On the brush arms of a street sweeper, the eye of a small actuator sits on a 12 mm pin between two link bars. The bars' inner faces are 40 mm apart and the eye is 20 mm thick. Something has to keep the eye in the middle, one piece on each side, without clamping it.

Some eyes are 24 mm across and round. Others have a long slot, 14.1 mm wide, and slide 30 mm along the pin's sleeve each time the brush rides over a bump, so the piece must not drop into the slot. The actuator's 500 N goes into the pin, and sideways there is only light rubbing. Spray and grit, no greasing. 1,200 a year.

There are 10 mm on each side of the eye. A plain sleeve 9.7 long fills that and leaves 0.3 mm of play, so the eye is guided but turns freely.

The outside is 20 mm. That bridges the 14.1 slot with about 2.5 mm of bearing face on each edge, and stays inside the 24 mm round eye. The bore is 12.2, loose on the pin, because the sleeve carries no radial load.

Acetal slides dry on metal and takes up little water, so it needs no grease and keeps its length. The sleeve is turned from bar and faced at its other end in a second set-up; at 1,200 a year a mould would save little on so simple a ring. Edges are broken by 0.4 mm so that they do not scrape the eye.

The part in CadQuery (millimetres):

```python
"""Eye spacer."""

import cadquery as cq

LINK_GAP = 40
PIN_D = 12
EYE_W = 20


def sleeve(outside, bore, length, edge=0.4):
    return (
        cq.Workplane("XY")
        .circle(outside / 2)
        .circle(bore / 2)
        .extrude(length)
        .faces("<Z or >Z")
        .edges()
        .chamfer(edge)
    )


SPACER_L = (LINK_GAP - EYE_W) / 2 - 0.3


def make_eye_spacer():
    return sleeve(20, PIN_D + 0.2, SPACER_L)


result = make_eye_spacer()
```
